For the camshaft of a small four-stroke engine, 2,400 rpm in splash oil, 1.2 N·m at most.

- Datum: camshaft axis; distances rearward from the front of the teeth; angles clockwise seen from the rear, from the middle of the shaft's flat.
- Shaft seat: 15.53 diameter, flat 7.1 from the axis.
- Driving gear: 28 teeth, module 1.5, 20°, axis 63 away at 53°, 10 wide. One of its teeth points here at the timing position.
- A starting-release flyweight, 5 thick, sits behind the gear. Its pin, 4.96 thick, turns in the gear 10.3 off the axis at 130°, and runs forward to the cam. The weight must stop after 60°, when its tip is 34 from the axis.
- Its spring hangs on a 3 mm grooved pin, 29.1 off the axis at 326°.
- Rear limit: thrust washer at 11.4. Front limit: tappet foot at -11.5.
- 30,000 a year.

The gear has two jobs: to turn the camshaft at half speed and to house the flyweight. The first gives 56 teeth, module 1.5, 10 mm wide, with a gap toward the driving gear and a dimple to mark it.

For the second, the rear face has a recess 68 mm across and 4 mm deep. The weight lies in it, ends at 11.1 mm, just ahead of the washer, and meets the recess's rim after 60°. A 6 mm web remains.

A 31 mm hub runs 9 mm forward, so seat and pin hole are 15 mm long and guide the pin well. The pin's slot is 5.1 mm wide and opens into the bore, where the pin lies close against the shaft.

All these shapes run along the axis, so sintered steel can be pressed with teeth, flat, slot and holes at once. The 15.5 mm bore is a 0.03 mm press fit, and the flat sets the timing. The spring's pin is pressed into a hole of 3.0 mm (H9): a grooved pin holds by its raised grooves and takes a hole of its own diameter. A hole of 2.95 mm would be 0.05 mm too tight for the pin's plain body, and sintered steel is brittle.

CAD program (build123d, mm):

```python
"""Cam gear, drawn about the camshaft's axis with y rearward: the front of the teeth lies at y = 37, the middle of the flat at -z."""

import math
from build123d import *

def polar(r, angle, at=(0, 0)):
    return at[0] + r * math.cos(math.radians(angle)), at[1] + r * math.sin(math.radians(angle))


SIDES = (1, -1)
WAYS = {"X": Vector(1, 0, 0), "Y": Vector(0, 1, 0), "Z": Vector(0, 0, 1)}
PLANES = {"X": Plane.YZ, "Y": Plane.XZ, "Z": Plane.XY}  # a sketch across X is drawn in (y, z), across Y in (x, z), across Z in (x, y)
MODULE, TEETH, GEAR_Y = 1.5, (28, 56), (37, 47)
CAM_ANGLE = 143  # from +x, toward +z
BACKLASH = 0.1
CAM_SEAT_D, CAM_FLAT, CAM_HUB_D, CAM_HUB_Y, CAM_WEB_Y, CAM_RIM_R = 15.5, 7.1, 31, 28, 43, 34
RELEASE_R = 10.3
RELEASE_PIN_D = 5
RELEASE_PEAK = 620
RELEASE_POST = (-28, -8)
RELEASE_ANGLE = 90 + RELEASE_PEAK / 2
RELEASE_POST_D = 3


def outline(corners, r=0):
    """A sketch through corners (u, v) or (u, v, radius); r rounds those that name no radius."""
    spots, ends, edges = [Vector(c[0], c[1]) for c in corners], [], []
    for k, (here, corner) in enumerate(zip(spots, corners)):
        radius = corner[2] if len(corner) > 2 else r
        if radius <= 0:
            ends.append((here, None, here))
            continue
        back, on = (spots[k - 1] - here).normalized(), (spots[(k + 1) % len(spots)] - here).normalized()
        half = math.acos(back.dot(on)) / 2
        leg = radius / math.tan(half)
        ends.append((here + back * leg, here + (back + on).normalized() * (radius / math.sin(half) - radius), here + on * leg))
    for k, (start, middle, end) in enumerate(ends):
        if (start - ends[k - 1][2]).length > 1e-6:
            edges.append(Edge.make_line(ends[k - 1][2], start))
        if middle is not None:
            edges.append(Edge.make_three_point_arc(start, middle, end))
    return Face(Wire(edges))


def oblong(u0, v0, u1, v1, r=0):
    return outline([(u0, v0), (u1, v0), (u1, v1), (u0, v1)], r)


def disc(d, at=(0, 0)):
    return Face(Wire.make_circle(d / 2, Plane(origin=(*at, 0))))


def link(a, b, d, d_b=None):
    """Two circles and the tangents between them."""
    ra, rb = d / 2, (d_b or d) / 2
    way, spread = math.degrees(math.atan2(b[1] - a[1], b[0] - a[0])), math.degrees(math.acos((ra - rb) / math.dist(a, b)))
    round_a = [polar(ra, way + turn, a) for turn in (spread, 180, -spread)]
    round_b = [polar(rb, way + turn, b) for turn in (-spread, 0, spread)]
    return Face(Wire([Edge.make_three_point_arc(*round_a), Edge.make_line(round_a[2], round_b[0]), Edge.make_three_point_arc(*round_b), Edge.make_line(round_b[2], round_a[0])]))


def gear_outline(module, teeth, phase, backlash=BACKLASH):
    """Involute teeth of 20 degrees; the middle of one lies at the angle phase."""
    pitch = module * teeth / 2
    base, root, tip = pitch * math.cos(math.radians(20)), pitch - 1.25 * module, pitch + module
    roll = lambda r: math.tan(math.acos(min(base / r, 1))) - math.acos(min(base / r, 1))
    half = lambda r: math.degrees((math.pi * module - backlash) / 4 / pitch + roll(pitch) - roll(r))
    foot, edges = max(base, root), []
    for k in range(teeth):
        a, step = phase + k * 360 / teeth, 360 / teeth
        for s in SIDES:
            edges.append(Edge.make_three_point_arc(*(polar(r, a + s * half(r)) for r in (foot, pitch, tip))))
            if foot > root:
                edges.append(Edge.make_line(polar(root, a + s * half(root)), polar(foot, a + s * half(foot))))
        edges.append(Edge.make_three_point_arc(*(polar(tip, a + t) for t in (-half(tip), 0, half(tip)))))
        edges.append(Edge.make_three_point_arc(*(polar(root, a + t) for t in (half(root), step / 2, step - half(root)))))
    return Face(Wire.combine(edges)[0])


def laid(sketch, axis, at):
    return Pos(WAYS[axis] * at) * (PLANES[axis] * sketch)


def prisms(sketches, axis, start, end, draft=0):
    """Sketches extruded along an axis; with draft they narrow from start to end."""
    way, out = WAYS[axis] * (end - start), []
    for sketch in sketches if isinstance(sketches, list) else [sketches]:
        solid = Solid.extrude(laid(sketch, axis, start), way)
        if draft:
            walls = [f for f in solid.faces() if abs(f.normal_at().dot(WAYS[axis])) < 0.5]
            solid = solid.draft(walls, Plane(WAYS[axis] * start, z_dir=way), draft)
        out.append(solid)
    return out


def pad(sketches, axis, start, end, draft=0):
    add(prisms(sketches, axis, start, end, draft))


def pocket(sketches, axis, start, end, draft=0):
    add(prisms(sketches, axis, start, end, draft), mode=Mode.SUBTRACT)


def spun(profile, axis="Z", at=(0, 0)):
    """A profile (radius, place along the axis[, corner radius]) revolved about the axis through at."""
    flat = outline([(c[0], -c[1] if axis == "Y" else c[1], *c[2:]) for c in profile])
    return PLANES[axis] * (Pos(*at) * Solid.revolve(Plane.XZ * flat, 360, Axis.Z))


def bored(profile, axis="Z", spots=((0, 0),)):
    add([spun(profile, axis, at) for at in spots], mode=Mode.SUBTRACT)


def timing_mark(at):
    bored([(0, GEAR_Y[1]), (1.1, GEAR_Y[1]), (0.7, GEAR_Y[1] - 0.4), (0, GEAR_Y[1] - 0.4)], "Y", [at])


def cam_gear_bore():
    """The flat sets the timing; the decompressor's pin lies in the notch."""
    notch = link((CAM_SEAT_D / 2 - 2, 0), (RELEASE_R, 0), RELEASE_PIN_D + 0.1).rotate(Axis.Z, RELEASE_ANGLE)
    return ((disc(CAM_SEAT_D) & oblong(-CAM_SEAT_D, -CAM_FLAT, CAM_SEAT_D, CAM_SEAT_D)) + notch).face()


def release_post():
    """The hole of the spring's grooved pin has the pin's own diameter, H9."""
    return disc(RELEASE_POST_D, RELEASE_POST).rotate(Axis.Z, RELEASE_ANGLE)


def cam_gear_teeth():
    return gear_outline(MODULE, TEETH[1], CAM_ANGLE + 180 + 180 / TEETH[1])


with BuildPart() as p:
    pad(cam_gear_teeth(), "Y", *GEAR_Y)
    pad(disc(CAM_HUB_D), "Y", GEAR_Y[0], CAM_HUB_Y)
    pocket(disc(2 * CAM_RIM_R), "Y", GEAR_Y[1], CAM_WEB_Y)
    pocket([cam_gear_bore(), release_post()], "Y", CAM_HUB_Y, GEAR_Y[1])
    timing_mark(polar(CAM_RIM_R + 3.5, CAM_ANGLE + 180))

result = p.part
```
